This is the left side member of a 1U rack console; it carries a drawer slide and a switch case. Sizes in mm: x from the console's middle, y forward from its rear panel, z from its underside.

- Front post: EIA-310 holes at x 232.55, z 5.8 and 37.6; post face at y 688.5; opening ends at x 225.
- Slide: back at x 219; M3 screws at z 11.7, y 87, 327, 447, 630.
- Case: z 1.5 to 41.6, side at x 203.5; M3 screws above and below at x 196, y 28 and 210. The lower two sit in countersunk toothed washers, 5.7 across, which bite through the coat and earth the rail.
- Screws of slide and case: countersunk, with small heads 5.1 across.
- Rear bracket: hemmed strip 610 long, 25.4 wide, with a round-ended channel 23.4 x 2.2 inside. It slides along y at mid-height; its front end comes back to y 233.
- A lid fills the space up to z 43.4 and out to x 217.7, from y 324 forward.
- Bending at the front post: 38 N m.
- Indoor use; 3,000 a year, plus 3,000 mirrored.

One bent sheet can form the post ear, the slide's wall and the case's seats, so I use 1.5 mm DC01, cut, bent on the brake and powder coated. The web is weakest at the bend relief near the post, where 39.4 mm of height is left. It sees about 98 MPa there: 38,000 N mm over 388 mm³.

Top and bottom flanges reach in to x 192 along the case, to take its screws. Forward of y 270 the top flange stops, because the lid needs that space; a 10.5 mm lip remains below.

The bracket runs on hooks lanced from the web, which need no added parts. They stand 3 mm out, and the corners of their tips clear the channel's round ends by 0.16 mm, before the bracket is coated. Pairs sit at y 14, 201 and 290, so two pairs still hold when the bracket's end is back at y 233. The hooks stay uncoated, to keep that fit.

The part in FreeCAD (millimetres):

```python
"""Left rail."""

import FreeCAD as App
import Part
from FreeCAD import Vector

SIDES = (1, -1)
X, Y, Z = Vector(1, 0, 0), Vector(0, 1, 0), Vector(0, 0, 1)

RAIL_T = 1.5
SINK_HOLE = 3.6
SINK_D = 5.1
RELIEF = 2
CONE_WASHER_D = 5.7
HEIGHT, DEPTH, EAR_X, RACK_X, RACK_PITCH, EAR_SLOT = 43.4, 690, 241.3, 232.55, 31.75, (10, 7)
MID_Z, WEB_X, LIP_X, FLANGE_X, FLANGE_L, FLANGE_TAPER, TAB_R = HEIGHT / 2, 220.5, 210, 192, 258, 12, 4
WINDOW_Y, LOW_WINDOW_Z = (25, 190), (17.4, 26)
HIGH_WINDOW_Z = (31.4, 37.4)  # ends two thicknesses under the bend
HOOK_Y, HOOK_W, HOOK_L, HOOK_H, HOOK_ROOT = (14, 201, 290), 12, 8.5, 3, 3.9  # the corners of their tips lie 0.16 inside the hems of the rear bracket, before it is coated
CASE_SCREW_XY = [(196, y) for y in (28, 210)]
SLIDE_Z = 11.7
SLIDE_SCREW_Y = (87, 327, 447, 630)


def block(x, y, z):
    """A box between two values on each axis."""
    size = [abs(b - a) for a, b in (x, y, z)]
    return Part.makeBox(*size, Vector(min(x), min(y), min(z)))


def prism(points, along):
    """A closed outline, extruded."""
    return Part.Face(Part.makePolygon(points + points[:1])).extrude(along)


def fillet(part, radius, along, towards):
    """Round the edges parallel to one direction that lie farthest towards another."""
    edges = [
        e for e in part.Edges
        if (e.Vertexes[-1].Point - e.Vertexes[0].Point).cross(along).Length < 1e-6
    ]
    farthest = max(e.CenterOfMass.dot(towards) for e in edges)
    return part.makeFillet(radius, [e for e in edges if e.CenterOfMass.dot(towards) > farthest - 1e-6])


def countersinks(part, places, direction, d=SINK_D):
    for place in places:
        part = part.cut(Part.makeCylinder(SINK_HOLE / 2, 2, place, direction))
        part = part.cut(Part.makeCone(d / 2, 0, d / 2, place, direction))
    return part


t, inside = RAIL_T, WEB_X - RAIL_T
bend, taper_end, lip_end = 2 * t, FLANGE_L + FLANGE_TAPER, DEPTH - 2 * t - 2 * RELIEF

# Channel with both flanges
corners = Y, X
channel = fillet(block((FLANGE_X, WEB_X), (0, taper_end), (0, HEIGHT)), bend, *corners)
channel = channel.cut(fillet(block((FLANGE_X, inside), (0, taper_end), (t, HEIGHT - t)), t, *corners))

# Web with the lower lip only
corners = Y, X - Z
lip = fillet(block((LIP_X, WEB_X), (taper_end, lip_end), (0, HEIGHT)), bend, *corners)
lip = lip.cut(fillet(block((LIP_X, inside), (taper_end, lip_end), (t, HEIGHT)), t, *corners))

# Rack ear
corners = Z, Y - X
ear = fillet(block((inside, EAR_X), (lip_end, DEPTH), (0, HEIGHT)), bend, *corners)
ear = ear.cut(fillet(block((WEB_X, EAR_X), (lip_end, DEPTH - t), (0, HEIGHT)), t, *corners))
ear = fillet(ear, 2, Y, X)

# End tab
corners = Z, X - Y
tab = fillet(block((LIP_X, WEB_X), (-bend, bend), (bend, HEIGHT - bend)), bend, *corners)
tab = tab.cut(fillet(block((LIP_X, inside), (t - bend, bend), (bend, HEIGHT - bend)), t, *corners))
tab = fillet(tab, TAB_R, Y, Vector(-1, 0, 0))

rail = channel.fuse(lip).fuse(ear).fuse(tab).removeSplitter()

# Flange tapers and bend reliefs
taper = [Vector(FLANGE_X, FLANGE_L, 0), Vector(LIP_X, taper_end, 0), Vector(FLANGE_X, taper_end, 0)]
rail = rail.cut(prism(taper, Vector(0, 0, HEIGHT)))
rail = rail.cut(block((LIP_X, WEB_X), (taper_end, taper_end + RELIEF), (HEIGHT - bend - 1, HEIGHT)))
rail = rail.cut(block((LIP_X, WEB_X), (lip_end, lip_end + RELIEF), (0, bend + 1)))

for z in (LOW_WINDOW_Z, HIGH_WINDOW_Z):
    rail = rail.cut(block((inside, WEB_X), WINDOW_Y, z))

slot_l, slot_w = EAR_SLOT
reach = (slot_l - slot_w) / 2
for s in SIDES:
    z = MID_Z + s * RACK_PITCH / 2
    slot = block((RACK_X - reach, RACK_X + reach), (DEPTH - t, DEPTH), (z - slot_w / 2, z + slot_w / 2))
    for x in (RACK_X - reach, RACK_X + reach):
        slot = slot.fuse(Part.makeCylinder(slot_w / 2, t, Vector(x, DEPTH - t, z), Y))
    rail = rail.cut(slot.removeSplitter())

# Lanced hooks, on which the rear bracket slides
knee, tip = t * 0.2, HOOK_L - HOOK_H * 0.41
step = [(0, -knee), (HOOK_H, HOOK_H - knee), (HOOK_H, tip), (HOOK_H - t, tip), (HOOK_H - t, HOOK_H + knee), (-t, knee), (-t, -knee)]
for y in HOOK_Y:
    for s in SIDES:
        root = MID_Z + s * HOOK_ROOT
        rail = rail.cut(block((inside, WEB_X), (y - HOOK_W / 2, y + HOOK_W / 2), (root, root + s * HOOK_L)))
        outline = [Vector(WEB_X + x, y - HOOK_W / 2, root + s * z) for x, z in step]
        rail = rail.fuse(prism(outline, Vector(0, HOOK_W, 0)))
rail = rail.removeSplitter()

# Roof, slide and floor screws
rail = countersinks(rail, [Vector(x, y, HEIGHT) for x, y in CASE_SCREW_XY], Vector(0, 0, -1))
rail = countersinks(rail, [Vector(WEB_X, y, SLIDE_Z) for y in SLIDE_SCREW_Y], Vector(-1, 0, 0))
rail = countersinks(rail, [Vector(x, y, 0) for x, y in CASE_SCREW_XY], Z, CONE_WASHER_D)

result = rail.removeSplitter()
Part.show(result)
```
